When a robot's shoulder overruns its travel, this piece takes the blow and is then thrown away. One sits at each end of the travel, so 3,000 a year.

Take the plane where the moving link touches it as datum. Its socket in an aluminium casting is a 14.00 reamed bore from 22 to 32 deep, ending in a 118° drill point. Down to 22 the socket is 19 across. The casting's surface lies 11 or more below the datum, so the link can follow as the piece gives way. The piece must stay in its socket in any position of the arm.

The blow is 117 J, and the drive may still push with 450 N m. The lever from the joint's axis is 143 mm at one end and 95 mm at the other. The casting may see 30 kN at most. Indoors, some oil.

At the shorter lever the drive adds about 450 N m × 0.1 rad = 45 J, so some 162 J must go into the piece at under 30 kN. A steel spring for that would not fit the socket. Acetal that is crushed for good does: at about 100 MPa a 14 mm rod starts to yield at 154 mm² × 100 = 15 kN, and ends near 25 kN as it spreads.

At a mean of about 19 kN it shortens by some 9 mm of its 22 free length. It then bulges to 14 × √(22/13) = 18.2 mm, still inside the 19 mm room.

It is turned from rod, 14.08 across, so the press fit alone holds it. The inner end has a cone at the drill point's angle, 3 high, which seats on the bottom of the socket and spreads the thrust. Overall length is 35. The nose has a 0.4 chamfer.

The part in CadQuery (millimetres):

```python
"""J2 buffer."""

import cadquery as cq

JIG_POINT = 0.6

BUFFER_SIZES = {"J2": (14, 32)}
BUFFER_PRESS = 0.08


def buffer_shape(joint):
    d, length = BUFFER_SIZES[joint]
    edge = 0.4
    point = JIG_POINT * (d / 2 - 2)  # height of a cone at the lower end, which fits a twist drill's point
    r = (d + BUFFER_PRESS) / 2
    return (
        cq.Workplane("XZ")
        .polyline([
            (0, 0),
            (r - edge, 0),
            (r, -edge),
            (r, -length),
            (r - point / JIG_POINT, -length - point),
            (0, -length - point),
        ])
        .close()
        .revolve(360, (0, 0), (0, 1))
    )


def make_j2_buffer():
    return buffer_shape("J2")


result = make_j2_buffer()
```
